- Carries a quarter turn from a door handle to a switch at the back of the cabinet. It stays with the switch when the door opens.
- Distances count from the floor of the switch's socket, which is 15 mm deep and 5.1 to 5.35 mm square.
- A lock screw's 2 mm dog enters the shaft by 1.2 mm, at 12 mm.
- The handle's hub has a 13 mm funnel, then a socket 5.1 to 5.4 mm square. Depending on the door, its closed part starts at 130.7 to 136.7 mm; its floor is never nearer than 146.7 mm. A keyway in one side of the socket, at least 4 mm wide, takes the pin's proud end; the keyway ends no nearer than 137.7 mm.
- A 2 x 8 mm dowel pin across the shaft, flush with one face and 3 mm proud of the opposite one, holds the door at ON. It must pass in front of a steel catch whose front face stands at 130.5 to 133.5 mm.
- At OFF the catch is at 0 degrees, the lock screw at 180, the pin at 90.
- Torque up to 4 N m.
- Yearly need: 50,000.

Torque decides the material. In 5 mm square bar, 4 N m gives 4,000 / (0.208 x 5³) = 154 MPa of shear. Aluminium 6061 yields at about 160, 7075-T6 near 290, so I take 7075. That leaves a margin for the two holes, which are still to be tested. Steel would carry the load too, but it weighs 28 g against 10 and needs plating.

The bar is extruded, so the work is sawing, pointing and drilling both holes in one jig. The pin's hole is then reamed to between 1.986 and 1.996 mm (N7): only a press fit holds the pin, and a drilled hole comes out too wide for that.

At 145 mm long, the shaft stays 1.7 mm off the hub's floor with the door at its nearest. At its furthest it still reaches 8.3 mm into the closed socket, point included. The end is turned to a cone with a 3 mm tip, which finds the 13 mm funnel even when it is 5 mm off centre.

The pin's hole is 10 mm from that end. The pin's rear side then lies at 134 mm, 0.5 mm in front of the catch with the door at its furthest. The lock screw's seat is drilled in one face only, which shows how the shaft must go in but doesn't force it. The screw can also be tightened on a plain face, 1.2 mm further out, and the handle could then show OFF with the switch at ON. So whoever fits the shaft must check, with the switch at OFF, that the pin's proud end points to 90 degrees.

The part in build123d (millimetres):

```python
"""Shaft."""

from math import radians, tan
from build123d import *

SOCKET_Z = 55
LOCK_Z = 67
LOCK_DOG = 2
LOCK_DEPTH = 1.2
SHAFT, SHAFT_R, SHAFT_L = 5, 0.6, 145
POINT_D = 3
POINT_ANGLE = 30
PIN_D = 2
PIN_FROM_END = 10


def up(z):
    return Plane.XY.offset(z)


hole = LOCK_DOG / 2 + 0.05
with BuildPart() as shaft:
    with BuildSketch():
        RectangleRounded(SHAFT, SHAFT, SHAFT_R)
    extrude(amount=SHAFT_L)
    # Point, hole for the pin, and one drilled seat for the lock screw, which shows how the shaft must go in
    with BuildSketch(Plane.XZ), Locations((POINT_D / 2, SHAFT_L)):
        Polygon((0, 0), (SHAFT, -SHAFT / tan(radians(POINT_ANGLE))), (SHAFT, 0), align=None)
    revolve(axis=Axis.Z, mode=Mode.SUBTRACT)
    with BuildSketch(Plane.XZ), Locations((0, SHAFT_L - PIN_FROM_END)):
        Circle(PIN_D / 2)
    extrude(amount=SHAFT, both=True, mode=Mode.SUBTRACT)
    with BuildSketch(up(LOCK_Z - SOCKET_Z)), Locations((-SHAFT / 2, 0)):
        Polygon((0, 0), (LOCK_DEPTH + hole / tan(radians(59)), 0), (LOCK_DEPTH, hole), (0, hole), align=None)
    revolve(axis=Axis((0, 0, LOCK_Z - SOCKET_Z), (1, 0, 0)), mode=Mode.SUBTRACT)

result = shaft.part
```
